Inside a painting robot's aluminium forearm, one shaft has to carry 120 N m peak from a rear gear to a front gear whose shoulders stand 1,186 mm apart. Each gear has a 57.75 mm spigot with two opposite keys, 5 × 5 × 16 mm and standing 2.6 mm proud, centred 10 mm from the front shoulder and 24 mm from the rear one; the rear end is pushed home blind. The shaft turns between a 46 mm tube inside it and a 74 mm bore outside it, which narrows to 67 mm over the 30 mm next to the rear shoulder, at 5 to 40 °C, and the yearly number is 100.

A drawn steel tube, 64 mm outside with a 3 mm wall, leaves 5 mm to the bore outside it, 1.5 mm where that narrows at the rear, and 6 mm to the tube inside. The rear spigot keeps the tube central in the narrow place. At 120 N m its shear stress is about 7 MPa and it twists by 0.19°. Its 58 mm bore slides over the spigots with 0.25 mm of play. A drawn bore may be 0.3 mm off, so I have a tight end bored out to 58 mm, 25 mm deep at the front or 40 mm at the rear.

The forearm grows 0.46 mm more than the steel over 35 K. I saw the tube to 1,184 mm, bond it at the front and leave 2 mm free at the rear.

Each end has two opposite slots, 5.01 mm wide: 20 mm deep at the front and 34 mm at the rear, so the keys never touch their ends. The rear mouths flare by 2 mm a side over 4 mm and find the keys unseen. Each key presses on the wall with about 2 kN, or 73 MPa, which S355 takes easily.

The model, in build123d:

```python
"""Bend tube. z runs forward from its rear end, which stands 2 mm ahead of the rear gear's shoulder."""

from build123d import *

WRIST_X = 1440
FRONT_INNER = 152
DRIVE_TUBES = (80, 64, 46)
DRIVE_TUBE_WALL = 3
SPIGOT_LONG = 20
TUBE_FLOAT = 2
DRIVE_KEY = (5, 16)
SLOT_WIDE, SLOT_FLARE = 5.01, (2, 4)  # a tube's slots; their rear mouths are wider by so much a side, over such a length
SPIGOT_STARTS = (80, 102, 127)  # how far the front gears' shoulders lie behind the crossing of two wrist axes, which is WRIST_Z ahead of the rear shoulders
REAR_KEYS = (14, 24, 34)
WRIST_Z = WRIST_X - FRONT_INNER
DRIVE_TUBE_LENGTHS = [WRIST_Z - start - TUBE_FLOAT for start in SPIGOT_STARTS]


def round_tube(size, length):
    with BuildPart() as tube:
        with BuildSketch():
            Circle(size[0] / 2)
            Circle(size[0] / 2 - size[1], mode=Mode.SUBTRACT)
        extrude(amount=length)
    return tube.part


def slot_ends(k):
    """How far the centres of the slots' round ends lie from a tube's rear and from its front."""
    straight = (DRIVE_KEY[1] - DRIVE_KEY[0]) / 2
    return REAR_KEYS[k] + straight + TUBE_FLOAT, SPIGOT_LONG / 2 + straight + TUBE_FLOAT


k = 1

length, (rear, front) = DRIVE_TUBE_LENGTHS[k], slot_ends(k)
with BuildPart() as tube:
    add(round_tube((DRIVE_TUBES[k], DRIVE_TUBE_WALL), length))
    with BuildSketch(Plane.YZ):
        SlotCenterToCenter(2 * rear, SLOT_WIDE, rotation=90)
        Polygon((SLOT_WIDE / 2 + SLOT_FLARE[0], 0), (SLOT_WIDE / 2, SLOT_FLARE[1]), (-SLOT_WIDE / 2, SLOT_FLARE[1]), (-SLOT_WIDE / 2 - SLOT_FLARE[0], 0), align=None)
        with Locations((0, length)):
            SlotCenterToCenter(2 * front, SLOT_WIDE, rotation=90)
    extrude(amount=DRIVE_TUBES[k], both=True, mode=Mode.SUBTRACT)

result = tube.part
```
